Two of these lugs hold the pin of each hinge on the right door of an outdoor cabinet, four in all and 1,200 a year. Seen from the pin's axis, the body's front face lies 12 mm behind, with an M5 thread 12 mm inboard and 13 mm below the lug's upper face; a screwdriver must reach it from the front, past a frame lip that ends 19 mm inboard. The 6 mm pin must sit tight, and the door's hinge leaf turns on it between the lugs and rests on the lower one. The door weighs about 23 kg, so one lug may carry 226 N, plus a forward pull of 226 x 441 / 1106 / 2 = 45 N. At full swing, 121.5°, the door's folded edge comes to a point 5.7 mm outboard of the axis and 11.7 mm behind it. Rain reaches the place.

A small angle of 3 mm sheet does this: a level ear for the pin and a foot, 20 mm high, that lies on the body. It is laser-cut and bent once; then the screw's hole and the pin's seat are drilled and reamed in one jig, so that the pins line up. The seat is 5.97 mm, a press fit for the 6 mm pin. Zinc plating protects it from the rain.

The screw stands beside the pin, not behind it, so its 9.5 mm head stays 4.2 mm clear and can be reached from the front. The foot ends 2 mm outboard of the axis. As wide as the ear, which reaches 6 mm, it would be struck by the opened door. Its lower outboard corner is cut off.

The weakest section is at the screw's hole: (226 x 10.5 + 45 x 11.5) N mm / 17.4 mm³ = 166 MPa. S355 yields at about twice that.

CAD program (FreeCAD, mm):

```python
"""Right hinge lug. A small angle in the frame's gutter. The pin is pressed through two of them."""

import FreeCAD as App
import Part
from FreeCAD import Vector

HINGE_Y = -12
HINGE_T = 3
EYE_R = 6
PIN_D = 6
HINGE_SCREW, HINGE_FOOT = (-12, -13), (-18, 2, -20)  # the lug's screw passes beside the pin; its foot's two edges and end
TIGHT = 0.03


def prism(points, way):
    """Extrudes the closed outline through points along the vector way."""
    return Part.Face(Part.makePolygon(points + points[:1])).extrude(way)


def rounded(shape, middles, r):
    """Gives the edges with these midpoints the radius r."""
    edges = [e for e in shape.Edges if any(e.CenterOfMass.distanceToPoint(m) < 0.01 for m in middles)]
    return shape.makeFillet(r, edges)


base, (heel, toe, end) = -HINGE_Y, HINGE_FOOT

# The folded sheet. Its bend has an inside radius of HINGE_T.
section = [(base, end), (base, 0), (-EYE_R, 0), (-EYE_R, -HINGE_T), (base - HINGE_T, -HINGE_T), (base - HINGE_T, end)]
part = prism([Vector(heel, y, z) for y, z in section], Vector(EYE_R - heel, 0, 0))
middle = (heel + EYE_R) / 2
part = rounded(part, [Vector(middle, base - HINGE_T, -HINGE_T)], HINGE_T)
part = rounded(part, [Vector(middle, base, 0)], 2 * HINGE_T)

ear = [(heel, base), (heel, 5), (-4, -EYE_R), (EYE_R, -EYE_R), (EYE_R, 3), (toe, 5.5), (toe, base)]
blank = prism([Vector(x, y, end) for x, y in ear], Vector(0, 0, -end))
blank = rounded(blank, [Vector(x, y, end / 2) for x, y in ear[2:4]], EYE_R - 0.5)
part = part.common(blank)

corner = [(toe, -3 * HINGE_T), (toe, end), (HINGE_SCREW[0] + EYE_R, end)]
part = part.cut(prism([Vector(x, 0, z) for x, z in corner], Vector(0, base, 0)))

part = part.cut(Part.makeCylinder((PIN_D - TIGHT) / 2, HINGE_T, Vector(0, 0, -HINGE_T)))
screw = Vector(HINGE_SCREW[0], base - HINGE_T, HINGE_SCREW[1])
part = part.cut(Part.makeCylinder(5.5 / 2, HINGE_T, screw, Vector(0, 1, 0)))

result = part.removeSplitter()
Part.show(result)
```
